This is the main frame of a folding hand trolley; everything else hangs on it. Take the axle's centre and the trolley's middle plane as datum.

Two moulded blocks hold its lower ends. Their round sockets, centred 126 mm each side, take 16 mm and have their floor 12 below the axle. The 8 mm axle and a 5 mm rivet 85 above it pass through each. A folding handle pivots on 5 mm rivets 450 above the axle; it swings between the frame's sides, its outer faces 116.9 from the middle. A latch 126 long snaps over a straight, level, 16 mm round bar centred 517 up. Elastic-cord hooks go round the sides at 219 and 335.

The user pulls at 798 above the axle with 220 N along the frame, or 45 N rearward. The blocks reach 100 up. Used in rain, carried by hand, 100,000 a year.

Sockets, latch and hooks all want a 16 mm round, so one tube bent into an inverted U does the whole job with no welded joints. It is 16 × 1 mm in S355, draw-bent, drilled and powder coated.

The worst section is just above the blocks. There, 45 N at a lever of 697 mm gives 15.7 N m in each leg, or 94 MPa, so a 1 mm wall is enough and keeps the frame light.

The corners have a centreline radius of 45. That is above the two diameters that draw bending likes, and it leaves 162 mm of straight top bar for the 126 mm latch. A radius over 63 wouldn't.

The legs end 12 below the axle, on the sockets' floors. Rivet holes are drilled 5.3, as the powder takes about 0.1. The pivot holes at 450 lie 22 below the start of the bend. Both legs are drilled in one jig so that their holes line up.

The model, in OpenSCAD:

```openscad
// Frame.

$fn = 96;

TUBE = 16;
TUBE_WALL = 1;
RIVET_HOLE = 5.2;
COAT = 0.1;  // what the powder takes off a hole in a tube
AXLE_HOLE = 8.3;
LEG_X = 126;
LEG_TAIL = 12;
TOP_Z = 517;
CORNER_R = 45;
PIVOT_Z = 450;
BLOCK_RIVET_Z = 85;
eps = 0.01;

THROUGH = LEG_X + TUBE;
TUBE_HOLE = RIVET_HOLE + COAT;
// y, z, diameter, reach to each side
FRAME_HOLES = [
    [0, 0, AXLE_HOLE, THROUGH],
    [0, BLOCK_RIVET_Z, TUBE_HOLE, THROUGH],
    [0, PIVOT_Z, TUBE_HOLE, THROUGH]
];
outside = TUBE;
bore = TUBE - 2 * TUBE_WALL;

// A round bar along the frame's path; extra lengthens the open ends.
module frame_path(d, extra = 0) {
    for (side = [0, 1])
        mirror([side, 0, 0]) {
            translate([LEG_X, 0, -LEG_TAIL - extra])
                cylinder(d = d, h = TOP_Z - CORNER_R + LEG_TAIL + extra + eps);
            translate([LEG_X - CORNER_R, 0, TOP_Z - CORNER_R])
                rotate([90, 0, 0])
                    rotate_extrude(angle = 90)
                        translate([CORNER_R, 0])
                            circle(d = d);
        }
    translate([0, 0, TOP_Z])
        rotate([0, 90, 0])
            cylinder(d = d, h = 2 * (LEG_X - CORNER_R + eps), center = true);
}

module frame() {
    difference() {
        frame_path(outside, $fn = 192);
        frame_path(bore, extra = 1, $fn = 192);
        for (hole = FRAME_HOLES)
            translate([0, hole[0], hole[1]])
                rotate([0, 90, 0])
                    cylinder(d = hole[2], h = 2 * hole[3], center = true);
    }
}

frame();
```
